- Holds a woven inlet screen in the mouth of a vacuum pump. Users lift the screen out to clean it, from above, with ordinary pliers.
- Datum: floor of the round inlet recess.
- The recess is 102 mm across. From 0 to 2 mm above the floor it widens to 102.8 mm.
- The screen's flat rim lies on the floor: 101.5 mm across, 1.1 mm thick. Its cup rises inside, 92 mm across at the foot.
- Above 2 mm the recess belongs to the chamber's centring ring.
- It carries only the screen's 15 g, in any attitude, with 5 g bumps.
- High vacuum, baked at 100 °C. 300 a year, no press tools.

A flat split ring does this without screws or loose small parts. It is laser-cut from 0.76 mm 301 spring stainless. On top of the 1.1 mm rim it reaches 1.86 mm, just under the 2 mm limit.

The outside is 102.8 mm, the size of the undercut, so the lip above holds it by 0.4 mm a side. The 94.5 mm bore clears the cup by 1.25 mm and still covers 3.5 mm of the rim.

To pass the lip, the ring must close by π × 0.8 = 2.5 mm. The gap is 8 mm. Closing that far stresses it to about E·w·δ/(3πR²) = 193,000 × 4.15 × 2.5 / (9.42 × 49.3²) = 87 MPa, which spring steel takes any number of times.

Two 2 mm holes beside the gap take the plier tips.

The part in build123d (millimetres):

```python
"""Screen ring. z = 0 is its underside, which lies on the screen's rim, 1.1 mm above the recess floor."""

from build123d import *

RING_D = 102.8
RING_BORE = 94.5
RING_T, RING_GAP, PLIER_HOLE, PLIER_HOLES = 0.76, 8, 2, ((RING_D + RING_BORE) / 4, 2, 82, 32)

with BuildPart() as ring:
    with BuildSketch():
        Circle(RING_D / 2)
        Circle(RING_BORE / 2, mode=Mode.SUBTRACT)
        Rectangle(RING_GAP, RING_D, align=(Align.CENTER, Align.MIN), mode=Mode.SUBTRACT)
        with PolarLocations(*PLIER_HOLES):
            Circle(PLIER_HOLE / 2, mode=Mode.SUBTRACT)
    extrude(amount=RING_T)

result = ring.part
```
